A magnetic sensor ring has twelve segments that slide in and out on posts. Design the end piece that guides the posts and joins the ring to the next body; the same part closes both ends. Ten a year. Distances run inward from the joint face.

- Joint: a 56 e7 spigot, 12 mm long, with four radial M5 threads at 6.5 mm, at 30, 150, 210 and 330°.
- DE-9 socket: flange seated at 12.5 mm, screws at (±12.5, 7). A 5 mm clocking pin enters at (−14.5, −8) to depth 20.
- A cover with a 76.6 mm bore surrounds the joint and ends at radius 62, depth 23.7.
- Three M5 tie rods end at depth 30 on radius 43.5, at 105, 225 and 345°; mirrored at the other end.
- A round board stands on three M3 screws at depth 30, radius 33, at 30, 150 and 270°.
- Twelve post bushes, 14 mm across, every 30° from 0°, at depth 82, flanges seated at radius 88.
- Segments fold to radius 93; at one end the cams under them reach depth 93, and a slider depth 97.
- Loads: 880 N pull, 70 N·m roll, 47 N·m pitch; as it folds the segments, the slider presses up to 3000 N along the train into the posts.

Spigot bore and post circle must be true to each other. The bell is turned from 6061 in two chuckings, with the spigot bore and the guide ring's outside in the same one; the bush seats are then reamed in a jig that sits on the spigot bore.

A neck of 76 mm takes the spigot, with flats for the four screw heads. Inside it a 5 mm wall carries the socket, with a long window through which the connector comes out. A 6 mm plate takes the tie rods. With 1000 N on each, 22.5 mm inside the cup's wall, and 40 mm of plate to bend, it sees 6 × 1000 × 22.5/(40 × 6²) = 94 MPa, a third of the yield of 6061-T6. Six rod holes instead of three let one part fit both ends.

From there a cup with a 4 mm wall leads to the guide ring. The slider's 3000 N gives it only 3000/(π × 132 × 4) = 1.8 MPa, and pull, pitch and roll less than 1 MPa each, so strength does not set its thickness.

The guide ring is 20 mm wide and runs from radius 64 to 88, which gives each bush 24 mm of seat. It stays 5 mm inside the folded segments and ends at depth 92, 1 mm short of the cams and 5 mm short of the slider.

The model, in CadQuery:

```python
"""Ring bell. Front and rear alike, so it has the tie rods' holes (RING_PILLARS) twice.
Heights count inward from the next body's pitch axis; the joint face is at 42."""

from math import cos, radians, sin
import cadquery as cq

LINK_PITCH = 590
PIVOT = 100  # from a link's centre to each of its pitch axes
MODULE_HALF = LINK_PITCH / 2 - PIVOT
FACE = 42
SOCKET_R = 28
SOCKET_END = 54
NECK_R, NECK_FLAT = 38, 37
FACE_SCREW_AT, FACE_SCREW_ANGLES = 48.5, (30, 150, 210, 330)
CONE_END, CONE_R = 66, 62
BELL_IN = 72
HARNESS_UP = 7
TONGUE_FLOOR = FACE + 3
D_SUB_FLANGE = (30.8, 12.5, 1.4)
D_SUB_SCREW = 12.5
D_SUB_MATED = 6.7
FACE_WALL_T, FACE_WINDOW, FACE_WINDOW_LOW, FACE_PIN, FACE_PIN_AT = 5, (20.4, 11.8, 3.2), -21, (5, 24), (-14.5, -8)  # the pin clocks a joint before its plug meets
SOCKET_FLOOR = TONGUE_FLOOR + D_SUB_MATED + 2 * D_SUB_FLANGE[2]
PILLAR_R = 43.5
PILLAR_ANGLES = (90, 210, 330)
ARM_BOARD_SCREW_R = 33
SUPPORT_ANGLES = (30, 150, 270)
SEGMENTS = 12
RING_ANGLES = range(0, 360, 360 // SEGMENTS)
GUIDE_R = 88
GUIDE_IN_R = 64
GUIDE_T = 20
POST_AT = 71
POST_BUSH = (14, 40, 18)
RING_TURN = 15
PITCHES = {2: 0.4, 3: 0.5, 4: 0.7, 5: 0.8, 6: 1}
CLEAR = {2: 2.4, 3: 3.4, 4: 4.5, 5: 5.5}


def polar(r, angle):
    return r * cos(radians(angle)), r * sin(radians(angle))


def circle_of(r, angles):
    return [polar(r, a) for a in angles]


RING_PILLARS = circle_of(PILLAR_R, [a + RING_TURN for a in PILLAR_ANGLES])
ARM_BOARD_SCREWS = circle_of(ARM_BOARD_SCREW_R, SUPPORT_ANGLES)
D_SUB_SCREWS = [(s * D_SUB_SCREW, HARNESS_UP) for s in (1, -1)]


def turned(points):
    """Revolves a section of (radius, height) points about z."""
    return cq.Workplane("XZ").polyline(points).close().revolve(360, (0, 0, 0), (0, 1, 0))


def cut_around(body, tool, angles):
    """Cuts a tool that lies on +x at each angle about z."""
    for angle in angles:
        body = body.cut(tool.rotate((0, 0, 0), (0, 0, 1), angle))
    return body


def radial_drill(r, z, d, depth):
    """A plain hole from radius r inward, on +x."""
    return cq.Workplane("YZ", origin=(r, 0, z)).circle(d / 2).extrude(-depth)


def drills(points, z, d, depth):
    """Plain holes from height z upward."""
    return cq.Workplane("XY", origin=(0, 0, z)).pushPoints(points).circle(d / 2).extrude(depth)


def tapped(body, points, z, d, depth):
    """Blind threads, drilled three pitches deeper."""
    core, floor = (d - PITCHES[d]) / 2, depth + 3 * PITCHES[d]
    tool = turned([(0, 0), (d / 2, 0), (d / 2, -depth), (core, -depth), (core, -floor), (0, -floor - 0.6 * core)])
    for x, y in points:
        body = body.cut(tool.translate((x, y, z)))
    return body


NECK = [(SOCKET_R, FACE + 0.5), (SOCKET_R + 0.5, FACE), (NECK_R - 0.5, FACE), (NECK_R, FACE + 0.5)]


def neck_screws(body):
    """Flats and holes for the four radial screws of a module face."""
    flat = cq.Workplane("XY", origin=(NECK_FLAT, 0, FACE)).box(NECK_R + 1 - NECK_FLAT, 24, SOCKET_END - FACE, centered=(False, True, False))
    body = cut_around(body, flat, FACE_SCREW_ANGLES)
    return cut_around(body, radial_drill(NECK_FLAT, FACE_SCREW_AT, CLEAR[5], 10), FACE_SCREW_ANGLES)


def socket_wall(body):
    """A bell's wall for the harness socket, which comes out through the long window and is screwed on from the front."""
    window_top = HARNESS_UP + FACE_WINDOW[1] / 2
    window = (
        cq.Workplane("XY", origin=(0, FACE_WINDOW_LOW, SOCKET_FLOOR))
        .box(FACE_WINDOW[0], window_top - FACE_WINDOW_LOW, FACE_WALL_T, centered=(True, False, False))
        .edges("|Z")
        .fillet(FACE_WINDOW[2])
    )
    return (
        body.union(cq.Workplane("XY", origin=(0, 0, SOCKET_FLOOR)).circle(SOCKET_R + 1).extrude(FACE_WALL_T))
        .cut(window)
        .cut(drills(D_SUB_SCREWS, SOCKET_FLOOR, 3, FACE_WALL_T))
        .cut(drills([FACE_PIN_AT], SOCKET_FLOOR, FACE_PIN[0] + 0.2, FACE_WALL_T))
    )


middle, wall = MODULE_HALF - POST_AT, GUIDE_IN_R + 4
front, back = middle - GUIDE_T / 2, middle + GUIDE_T / 2
bell = turned([(SOCKET_R, BELL_IN), *NECK, (NECK_R, CONE_END), (CONE_R, CONE_END), (wall, BELL_IN + 6), (wall, front - 6), (wall + 6, front), (GUIDE_R - 1, front), (GUIDE_R, front + 1),
               (GUIDE_R, back - 1), (GUIDE_R - 1, back), (GUIDE_IN_R + 1, back), (GUIDE_IN_R, back - 1), (GUIDE_IN_R, BELL_IN + 7), (GUIDE_IN_R - 5, BELL_IN)])
bell = neck_screws(bell)
bell = socket_wall(bell)
bell = bell.cut(drills([(s * x, y) for x, y in RING_PILLARS for s in (1, -1)], CONE_END, CLEAR[5], BELL_IN - CONE_END))
bell = tapped(bell, ARM_BOARD_SCREWS, BELL_IN, 3, 8)
bell = cut_around(bell, radial_drill(GUIDE_R, middle, POST_BUSH[0], GUIDE_R - GUIDE_IN_R + 1), RING_ANGLES)

result = bell
```
